- Drives the roll axis of an inspection camera from a small gearmotor whose shaft must carry torque only.
- Datum: motor's face. Its D-shaft is 3 mm across, 2.76 over the flat, and 6.5 long; the flat takes the last 5.
- Mating gear: 80 teeth, module 0.4, 20°, profile shift -0.3, brass, 19 mm away, from 4.1 to 7.6.
- Support near the motor: ball bearing 5 x 8 x 2, from 1.6 to 3.6. Retaining compound holds its inner ring on the pinion, as a press would close so small a bearing's play.
- Support at the far end: a bronze wall with a 2.5 mm hole, from 7.5 to 8.7.
- A slip clutch limits the big gear to 0.8 N m, which makes 53 N at the teeth.
- About 24 rpm, dry sealed camera; 120 a year.

For a 19 mm centre distance the pinion has 15 teeth. So few would be undercut, so their profile is shifted outward by 0.3, to match the big gear. The step-down is 5.3:1.

The shaft floats in a blind D-bore, 3.04 across, so side load stays off the gearhead. It goes to the two supports instead: about 23 N to the ball bearing on a 5 mm shank, and 30 N to a 2.46 mm tip in the bronze wall.

The bore reaches into the toothed length, which keeps the whole piece 7.1 long. Between bore and tooth root 1.1 mm remains. Stainless 303, turned and hobbed, is strong enough for this and runs well against brass and bronze. The blind D-bore is drilled undersize, then sunk to its shape by spark erosion.

The model, in FreeCAD:

```python
"""Roll pinion."""

import FreeCAD as App
import Part
from FreeCAD import Vector
from math import acos, cos, degrees, pi, radians, sin, tan

SEAT = 0.02
RUN = 0.04
SHIFT = 0.3  # of the profile, outward on pinions of 15 teeth and inward on their wheels
ROLL_MODULE = 0.4
ROLL_PINION = 15
ROLL_MOTOR_X = -34
CAGE_BEARING_X = (-32.4, -30.4)
ROLL_PINION_X = (-30.1, -26.7)
CAGE_END = (-26.5, -25.3)
PINION_TIP_D = 2.5
PINION_SHANK = 5
SMALL_SHAFT_L = 6.5
Z = Vector(0, 0, 1)


def polar(r, angle):
    return r * cos(radians(angle)), r * sin(radians(angle))


def flank(module, teeth, backlash, shift=0.0):
    """Radius and half the tooth's angle at root, base, middle and tip of a 20 degree involute tooth."""
    pitch = module * teeth / 2
    base, root, tip = pitch * cos(radians(20)), pitch - (1.25 - shift) * module, pitch + (1 + shift) * module
    involute = lambda r: tan(acos(min(base / r, 1))) - acos(min(base / r, 1))
    half = lambda r: degrees(((pi / 2 + 2 * shift * tan(radians(20))) * module - backlash) / (2 * pitch) + involute(pitch) - involute(r))
    start = max(base, root)
    return [(r, half(r)) for r in (root, start, (start + tip) / 2, tip)]


def gear(module, teeth, start_z, end_z, shift=0.0):
    root, start, middle, tip = flank(module, teeth, backlash(module), shift)
    edges = []
    for k in range(teeth):
        at = lambda p, side, turn=360 * k / teeth: Vector(*polar(p[0], turn + side * p[1]), start_z)
        if start[0] > root[0]:
            edges.append(Part.LineSegment(at(root, -1), at(start, -1)).toShape())
        edges.append(Part.Arc(at(start, -1), at(middle, -1), at(tip, -1)).toShape())
        edges.append(Part.LineSegment(at(tip, -1), at(tip, 1)).toShape())
        edges.append(Part.Arc(at(tip, 1), at(middle, 1), at(start, 1)).toShape())
        if start[0] > root[0]:
            edges.append(Part.LineSegment(at(start, 1), at(root, 1)).toShape())
        edges.append(Part.LineSegment(at(root, 1), at(root, -1, 360 * (k + 1) / teeth)).toShape())
    return Part.Face(Part.Wire(edges)).extrude(Z * (end_z - start_z))


def backlash(module):
    return 0.08 * module


def spin(*profile):
    """Revolves a profile of (radius, z) about z."""
    points = [Vector(r, 0, z) for r, z in profile]
    return Part.Face(Part.makePolygon(points + points[:1])).revolve(Vector(0, 0, 0), Z, 360)


def stepped(start, steps, lead):
    """Half the section of diameters (d, to z) in a row, chamfered by lead at both ends."""
    points = []
    for d, end in steps:
        points += [(d / 2, start), (d / 2, end)]
        start = end
    (r0, z0), (r1, z1) = points[0], points[-1]
    points = [(r0 - lead, z0), (r0, z0 + lead), *points[1:-1], (r1, z1 - lead), (r1 - lead, z1)]
    return [(0, z0), *points, (0, z1)]


def shaft(start, *steps, lead=0.3):
    return spin(*stepped(start, steps, lead))


def drive_socket(face):
    """A blind bore with a flat, in which the shaft of the gear motor at this face floats and passes only torque."""
    depth = SMALL_SHAFT_L + 0.2
    bore = Part.makeCylinder(1.52, depth, Vector(0, 0, face))
    return bore.cut(Part.makeBox(2 - 1.28, 4, depth, Vector(1.28, -2, face)))


def make_roll_pinion():
    """Runs between a ball bearing and the bronze end wall, which share the teeth's 53 N at the clutch's slip.
    The motor's face, the brief's datum, is at z = -34 here."""
    p = shaft(CAGE_BEARING_X[0], (PINION_SHANK - SEAT, ROLL_PINION_X[1]), (PINION_TIP_D - RUN, CAGE_END[1]), lead=0.15)
    p = p.fuse(gear(ROLL_MODULE, ROLL_PINION, *ROLL_PINION_X, SHIFT)).removeSplitter()
    return p.cut(drive_socket(ROLL_MOTOR_X))


result = make_roll_pinion()
Part.show(result)
```
